Under the upper end of an outdoor fuse cutout, this bar carries a welded 9 mm round rod whose arms form two tool hooks. From the axis of its M10 bolt and the middle of the 10 mm thick flat above it, the rod's axis lies 75 mm forward and 61 mm down, straight for 21 mm across before it bends forward; a hood with 42 mm between its flanges reaches 14 mm down on both sides of the joint. A tool pulls one hook down with 200 N, 125 mm in front of the bolt, and the fuse holder's bumper, whose face is 85.4 mm forward and 56.5 mm down when closed, may strike the bar with 190 N; we need 30,000 a year.

Bending at the bolt decides the section. The tool gives 200 N x 119.5 mm = 23.9 N m at the hole's front edge. A bar 41 x 5 mm with an 11 mm square hole keeps 125 mm³ there, so the stress is 191 MPa. I take S355, stamped and bent, then galvanised after the rod is welded on.

The 41 mm width does a second job: it fills the hood's 42 mm channel, so the bar can't turn on its one bolt. From the flat it slopes down and forward and ends upright, with its front face 84.5 mm from the bolt. That leaves the closed bumper 0.9 mm away, so the bar stops the holder without holding it off its contact. The last 14 mm narrow to a tang 20 mm wide, which fits the rod's straight part and keeps clear of its bends. The bar's own bends have a 10 mm inside radius.

CAD program (build123d, mm):

```python
"""Hook bar."""

from build123d import *

PAD_T = 10
KEYED_W = 41
SQUARE_HOLE = 11
BAR_T = 5
HOOK_BAR_R = 10
LAP = 13
HOOK_BAR_X = 82
HOOK_Z = -61
TANG_W, TANG_LENGTH, TANG_TAPER = 20, 14, 7  # the hook bar's end, which the rod is bent round


def xz(point, y=0):
    return Vector(Vector(point).X, y, Vector(point).Y)


HOOK_BAR = [(-LAP, -(PAD_T + BAR_T) / 2), (33, -(PAD_T + BAR_T) / 2), (HOOK_BAR_X, -42), (HOOK_BAR_X, HOOK_Z - 9)]


def bent(path, t, r, width, end_r=0):
    """A strip along a middle line, with inside radius r and, if wanted, round corners at its far end."""
    with BuildPart() as strip:
        with BuildLine() as middle:
            FilletPolyline(*map(xz, path), radius=r + t / 2)
        with BuildSketch(Plane(xz(path[0]), x_dir=(0, 1, 0), z_dir=xz(path[1]) - xz(path[0]))):
            Rectangle(width, t)
        sweep(path=middle.wire())
        if end_r:
            fillet([strip.edges().sort_by_distance(xz(path[-1], y))[0] for y in (-width / 2, width / 2)], end_r)
    return strip.part


def punched(strip, *bolts):
    """A bent strip with a square hole at each carriage bolt."""
    with BuildPart() as piece:
        add(strip)
        with Locations(*bolts):
            Box(SQUARE_HOLE, SQUARE_HOLE, 2 * BAR_T, mode=Mode.SUBTRACT)
    return piece.part


strip = punched(bent(HOOK_BAR, BAR_T, HOOK_BAR_R, KEYED_W), Pos(Z=HOOK_BAR[0][1]))
with BuildPart() as bar:
    add(strip)
    with BuildSketch(Plane.YZ.offset(HOOK_BAR_X)), Locations((0, HOOK_BAR[-1][1])):
        for side in (-0.5, 0.5):
            Polygon((side * TANG_W, 0), (side * KEYED_W, 0), (side * KEYED_W, TANG_LENGTH + TANG_TAPER), (side * TANG_W, TANG_LENGTH), align=None)
    extrude(amount=BAR_T, both=True, mode=Mode.SUBTRACT)

result = bar.part
```
